Design the piston of a gripper's oval cylinder, 62 x 45 mm, with a stroke of 15.5 mm at up to 6.5 bar; 1,500 are needed each year. Depths run from its rod-side face. When closed it stands on a flat floor 40.5 mm down, in a room of 61.4 x 44.4 mm that begins 7.1 mm down, below the cylinder; when open it meets a flat roof, from which a central boss of 21 mm hangs 12 mm. Air enters at the edge and must reach each whole face from its stop. A 15.94 mm steel rod comes down the centre to 27 mm and is tapped M8. Six springs, 13.1 mm across and up to 127 N each, press it toward the floor; they stand 12.6 mm from each end centre of the oval (8.5 mm off the middle), at 0° and ±70°, and reach 38.5 mm deep. Magnetic switches on one broad side must sense it.

Long springs in a short gripper have to stand inside the piston, so it becomes a deep block with six 13.5 mm pockets. Milled 7075-T6, anodised, keeps it light. The pockets leave a 1.5 mm floor in the middle of the back. Air on the back bends it with 0.75 x 0.65 x 6.75² / 1.5² = 10 MPa, which is little.

Only the 6.6 mm head runs close to the bore, 0.1 mm clear all round, and carries one four-lobed seal. Between its groove and the pockets 0.9 mm remains, which limits how far out the springs can stand. The skirt is 0.8 mm smaller than the bore all round, so it also clears the narrower room below.

A 23 mm recess takes the boss at full opening. Below it the rod sits 15 mm deep, clamped by a screw from the back. Two pads on the face and two at the ends of the back stand 0.5 mm proud and let air spread. A pocket in the broad side holds the magnet.

CAD program (CadQuery, mm):

```python
"""Piston. Its rod-side face lies at z = 0."""

from math import cos, radians, sin
import cadquery as cq

LEAD = 0.3  # chamfer at the mouths of holes
PISTON_STROKE = 15.5
ROD_BORE = 16
BORE_LENGTH, BORE_WIDTH, ROOF_Z = 62, 45, -32.5
BORE_CENTRE = (BORE_LENGTH - BORE_WIDTH) / 2
BOSS_HEIGHT = 12
CUP_FLOOR_Z = -89
GLAND = 1.15
PISTON_PLAY, SKIRT_PLAY, HEAD_HEIGHT = 0.1, 0.8, 6.6
RECESS_D, RECESS_DEPTH, ROD_SEAT_DEPTH = 23, BOSS_HEIGHT, 15
FACE_PAD_WIDTH, FACE_PAD_LENGTH, FACE_PAD_HEIGHT = 8, 40, 0.5  # the open stop
BACK_PAD_X, BACK_PAD_HEIGHT = 25, 0.5  # the closed stop, at both ends of the oval
PISTON_Z = ROOF_Z - FACE_PAD_HEIGHT - PISTON_STROKE
PISTON_HEIGHT = PISTON_Z - CUP_FLOOR_Z
PISTON_GROOVE_ROOT = 2.25
PISTON_GROOVE_WIDTH = 3.2
PISTON_SEAL_DEPTH = 3.5
PISTON_SCREW_HOLE = 8.4
PISTON_SCREW_BORE = (14, 9)
SCREW_RING_SEAT = (12.5, GLAND)
MAGNET_POCKET = (6.1, 3.2)
MAGNET_DEPTH = 11.5
SPRING_POCKET_D, SPRING_POCKET_DEPTH = 13.5, 38.5  # the piston's pockets guide them
SPRING_CIRCLE_R, SPRING_SPREAD = 12.6, 70  # about each end of the oval
SPRINGS = [(side * (BORE_CENTRE + SPRING_CIRCLE_R * cos(radians(a))), SPRING_CIRCLE_R * sin(radians(a)))
           for side in (-1, 1) for a in (-SPRING_SPREAD, 0, SPRING_SPREAD)]


def turned(profile):
    """A round cutter about the z axis, from (radius, z) points."""
    return cq.Workplane("XZ").polyline(profile).close().revolve(360, (0, 0), (0, 1))


def counterbore(d, depth):
    """Cutter for a flat-bottomed hole with a chamfered mouth, down from the origin."""
    return turned([(0, 0), (d / 2 + LEAD, 0), (d / 2, -LEAD), (d / 2, -depth), (0, -depth)])


def oval(z, offset=0):
    """The cylinder's outline at a level, grown by the offset."""
    return cq.Workplane("XY", origin=(0, 0, z)).slot2D(BORE_LENGTH + 2 * offset, BORE_WIDTH + 2 * offset)


# Head with the seal groove, and skirt
groove_z = -PISTON_SEAL_DEPTH - PISTON_GROOVE_WIDTH / 2
groove = (
    oval(groove_z).extrude(PISTON_GROOVE_WIDTH)
    .cut(oval(groove_z, -PISTON_GROOVE_ROOT).extrude(PISTON_GROOVE_WIDTH))
)
piston = (
    oval(0, -PISTON_PLAY).extrude(-HEAD_HEIGHT)
    .faces(">Z").edges().chamfer(LEAD)
    .cut(groove)
    .union(oval(-HEAD_HEIGHT, -SKIRT_PLAY).extrude(HEAD_HEIGHT - PISTON_HEIGHT))
)

# Stop pads, which let the air reach both faces at the ends of the stroke
piston = piston.union(
    cq.Workplane("XY").box(FACE_PAD_WIDTH, FACE_PAD_LENGTH, FACE_PAD_HEIGHT, centered=(True, True, False))
).cut(
    cq.Workplane("XY", origin=(0, 0, -PISTON_HEIGHT))
    .box(2 * BACK_PAD_X, BORE_WIDTH, BACK_PAD_HEIGHT, centered=(True, True, False))
)

# Recess for the roof boss, the rod's seat, and the screw with its O-ring
ring_d, ring_depth = SCREW_RING_SEAT
screw_d, screw_depth = PISTON_SCREW_BORE
rod_seat_z = -RECESS_DEPTH - ROD_SEAT_DEPTH
piston = piston.cut(turned([
    (0, FACE_PAD_HEIGHT),
    (RECESS_D / 2, FACE_PAD_HEIGHT),
    (RECESS_D / 2, -RECESS_DEPTH),
    (ROD_BORE / 2 + LEAD, -RECESS_DEPTH),
    (ROD_BORE / 2, -RECESS_DEPTH - LEAD),
    (ROD_BORE / 2, rod_seat_z),
    (ring_d / 2, rod_seat_z),
    (ring_d / 2, rod_seat_z - ring_depth),
    (PISTON_SCREW_HOLE / 2, rod_seat_z - ring_depth),
    (PISTON_SCREW_HOLE / 2, screw_depth - PISTON_HEIGHT),
    (screw_d / 2, screw_depth - PISTON_HEIGHT),
    (screw_d / 2, -PISTON_HEIGHT),
    (0, -PISTON_HEIGHT),
]))

# Pockets for springs and magnet
for x, y in SPRINGS:
    piston = piston.cut(counterbore(SPRING_POCKET_D, SPRING_POCKET_DEPTH).translate((x, y, 0)))
piston = piston.cut(
    counterbore(*MAGNET_POCKET)
    .rotate((0, 0, 0), (1, 0, 0), -90)
    .translate((0, BORE_WIDTH / 2 - SKIRT_PLAY, -MAGNET_DEPTH))
)

result = piston
```
